Needed: 5,000 a year of a small gear shaft, the first after the motor in a grease-filled gearbox. It carries a wheel driven by the motor, and its own pinion drives the next wheel. Positions are z from the gearbox's mounting face.
- Next wheel: 68 teeth, module 0.8, 20°, shift −0.4, axis 32.8 mm away, teeth from z 14 to 24.
- Wheel carried: 9 mm bore, 11 mm long, z 32.5 to 43.5; key 3 × 3 × 8 mm, sunk 1.8 mm, centred at z 38.3.
- Bearings: 8 × 22 × 7 mm, inner faces at z 13.5 and 43.5.
- Duty: 2.5 N m at 429 rpm in both directions, with 47 N of thrust from the carried wheel; over 5000 hours.

At module 0.8 and 32.8 mm the pinion has 82 − 68 = 14 teeth. Unshifted, 14 teeth would be undercut, so they take +0.4, which also suits the mating wheel. The tips are cut back by 0.05 module, so that they stay wider than their two hardened skins.

The shaft is turned in 16MnCr5, hobbed, carburised and ground between centres. Only 10 mm of tooth is in mesh, but the teeth run on to z 32.5. The hob can then pass straight through, and the pinion's end face is the carried wheel's stop. The wheel's 9.02 mm seat lies below the 9.84 mm tooth root, clear of the hob.

The seat ends at z 43.3, so the rear bearing presses on the wheel's hub at 43.5 and traps it against the pinion. Thrust then passes through faces, not through the press fit.

The part in build123d (millimetres):

```python
"""First pinion shaft."""

from collections import namedtuple
from math import acos, atan, cos, degrees, pi, radians, sin, tan
from build123d import *

PRESSURE_ANGLE = 20


class Gear(namedtuple("Gear", "module teeth shift helix thinning topping", defaults=(0,))):
    """An involute gear; the helix is right-handed if positive, thinning is its share of the backlash, and topping (in modules) widens the tips."""

    @property
    def pitch_d(self):
        return self.module * self.teeth / cos(radians(self.helix))

    @property
    def tip_d(self):
        return self.pitch_d + 2 * self.module * (1 + self.shift - self.topping)

    @property
    def root_d(self):
        return self.pitch_d - 2 * self.module * (1.25 - self.shift)

    @property
    def twist(self):
        """Degrees that the teeth turn in each millimetre of face."""
        return degrees(2 * tan(radians(self.helix)) / self.pitch_d)


FIRST_WHEEL = Gear(0.6, 63, -0.4, -20, 0.08)
FIRST_PINION, SECOND_WHEEL = Gear(0.8, 14, 0.4, 0, 0.05, 0.05), Gear(0.8, 68, -0.4, 0, 0.05)
OUTPUT_WHEEL = Gear(1, 75, -0.4, 0, 0.06)
Ring = namedtuple("Ring", "bore d width")
B6906, B6000, B608, B6202 = Ring(30, 47, 9), Ring(10, 26, 8), Ring(8, 22, 7), Ring(15, 35, 11)
FRONT_SHOULDER_Z, REAR_SHOULDER_Z = 13.5, 43.5  # the inner faces of the bearings
JOURNAL = {bearing: bearing.bore + grip for bearing, grip in ((B6906, 0.007), (B6202, 0.002), (B6000, 0.002), (B608, 0.002))}  # k5 at the output, else j5
Wheel = namedtuple("Wheel", "gear z face bore hub_d proud key grip")
Key = namedtuple("Key", "w h length shaft_depth hub_depth")
SMALL_KEY, LARGE_KEY = Key(3, 3, 8, 1.8, 1.4), Key(8, 7, 16, 4, 3.3)  # DIN 6885 A
WHEEL_1 = Wheel(FIRST_WHEEL, 32.5, 10, 9, 11.5, 0.5, SMALL_KEY, 0.02)
WHEEL_2 = Wheel(SECOND_WHEEL, FRONT_SHOULDER_Z, 10, 11, 13.5, 0.5, SMALL_KEY, 0.02)
WHEEL_3 = Wheel(OUTPUT_WHEEL, 25, 18, 33, 0, 0, LARGE_KEY, 0.035)
KEY_Z = {WHEEL_1: 38.3, WHEEL_2: 18.7, WHEEL_3: 34.5}
Step = namedtuple("Step", "d end front back cut", defaults=(0, 0, "turned"))
RELIEF, RELIEF_DEPTH, END_GAP = 1.3, 0.15, 0.2
CENTRE_D = 2  # 60 degree centres, for grinding
CENTRE_DEPTH = CENTRE_D / 2 / tan(radians(30))


def relief(d, end):
    """The wheel's run-out beside a ground seat."""
    return Step(d - 2 * RELIEF_DEPTH, end, cut="groove")


def front_journal(bearing, shoulder, chamfer=0.4):
    return [Step(JOURNAL[bearing], shoulder - RELIEF, front=chamfer, cut="ground"), relief(bearing.bore, shoulder)]


def rear_journal(bearing, shoulder, end, chamfer=0.4):
    return [relief(bearing.bore, shoulder + RELIEF), Step(JOURNAL[bearing], end, back=chamfer, cut="ground")]


FIRST_SHAFT = (FRONT_SHOULDER_Z - B608.width + END_GAP, [
    *front_journal(B608, FRONT_SHOULDER_Z),
    Step(11, FRONT_SHOULDER_Z + 0.5),
    Step(FIRST_PINION.tip_d, WHEEL_1.z, 0.3, 0.3),
    relief(WHEEL_1.bore, WHEEL_1.z + RELIEF),
    Step(WHEEL_1.bore + WHEEL_1.grip, REAR_SHOULDER_Z - END_GAP, back=0.3, cut="ground"),
    *rear_journal(B608, REAR_SHOULDER_Z - END_GAP, REAR_SHOULDER_Z + B608.width - END_GAP),
])


def polar(r, angle):
    return r * cos(radians(angle)), r * sin(radians(angle))


def half_section(points):
    """A sketch to revolve, from (radius, z) points."""
    with BuildSketch(Plane.XZ) as section:
        Polygon(*points, align=None)
    return section.sketch


def turned(points, at=(0, 0)):
    """The solid of revolution of (radius, z) points, about a shaft's place."""
    with BuildPart() as body:
        revolve(half_section(points), Axis.Z)
    return Pos(*at) * body.part


def hole(points, at=(0, 0)):
    """The room of a hole, from its wall's (radius, z) points."""
    ends = [[(0, z)] if r else [] for r, z in (points[0], points[-1])]
    return turned([*ends[0], *points, *ends[1]], at)


def shaft_outline(shaft):
    """The (radius, z) points along a stepped shaft."""
    z, points = shaft[0], []
    for step in shaft[1]:
        r = step.d / 2
        points += [] if step.cut == "cone" else [(r - step.front, z), (r, z + step.front)]
        points += [(r, step.end - step.back), (r - step.back, step.end)]
        z = step.end
    return list(dict.fromkeys((round(r, 6), round(z, 6)) for r, z in points))


def centred(points):
    """A solid shaft's outline, closed by the centre hole in each end."""
    start, end = points[0][1], points[-1][1]
    return [(0, start + CENTRE_DEPTH), (CENTRE_D / 2, start), *points, (CENTRE_D / 2, end), (0, end - CENTRE_DEPTH)]


def tooth_outline(gear):
    """The section of a gear, with a tooth on +X."""
    normal = radians(PRESSURE_ANGLE)
    pressure = atan(tan(normal) / cos(radians(gear.helix)))
    base, root, tip = gear.pitch_d / 2 * cos(pressure), gear.root_d / 2, gear.tip_d / 2 + 0.01
    at_pitch = (pi / 2 + 2 * gear.shift * tan(normal)) / gear.teeth - gear.thinning / gear.pitch_d

    def half_tooth(r):
        return degrees(at_pitch + tan(pressure) - pressure - tan(acos(base / r)) + acos(base / r))

    foot = max(base + 0.02, root + 0.3 * gear.module)
    radii = [foot + (tip - foot) * (k / 4) ** 1.5 for k in range(5)]
    pitch, edges = 360 / gear.teeth, []
    for k in range(gear.teeth):
        rise, fall = ([polar(r, k * pitch + side * half_tooth(r)) for r in radii] for side in (-1, 1))
        next_foot = polar(foot, (k + 1) * pitch - half_tooth(foot))
        edges += [Edge.make_spline([Vector(p) for p in rise]), Edge.make_line(rise[-1], fall[-1]),
                  Edge.make_spline([Vector(p) for p in fall[::-1]]), Edge.make_three_point_arc(fall[0], polar(root, (k + 0.5) * pitch), next_foot)]
    return Face(Wire(edges))


def toothed(gear, start, end, upright_at):
    """A gear's teeth from z = start to z = end; one stands on +X at z = upright_at."""
    outline = Pos(0, 0, start) * Rot(0, 0, (start - upright_at) * gear.twist) * tooth_outline(gear)
    if not gear.helix:
        return Solid.extrude(outline, (0, 0, end - start))
    return Solid.extrude_linear_with_rotation(outline, (0, 0, start), (0, 0, end - start), (end - start) * gear.twist)


def tooth_gaps(gear, start, end):
    """What the hob takes from a pinion shaft."""
    return hole([(gear.tip_d, start), (gear.tip_d, end)]) - toothed(gear, start - 1, end + 1, start)


def keyseat(wheel, turn=0):
    """The sketch of a wheel's keyseat, on its floor."""
    with BuildSketch(Plane(origin=polar(wheel.bore / 2 - wheel.key.shaft_depth, turn), x_dir=polar(1, turn + 90), z_dir=polar(1, turn))) as seat:
        with Locations((0, KEY_Z[wheel])):
            SlotOverall(wheel.key.length, wheel.key.w, rotation=90)
    return seat.sketch


with BuildPart() as shaft:
    revolve(half_section(centred(shaft_outline(FIRST_SHAFT))), Axis.Z)
    add(tooth_gaps(FIRST_PINION, FRONT_SHOULDER_Z, WHEEL_1.z), mode=Mode.SUBTRACT)
    extrude(keyseat(WHEEL_1), amount=WHEEL_1.key.h, mode=Mode.SUBTRACT)

result = shaft.part
```
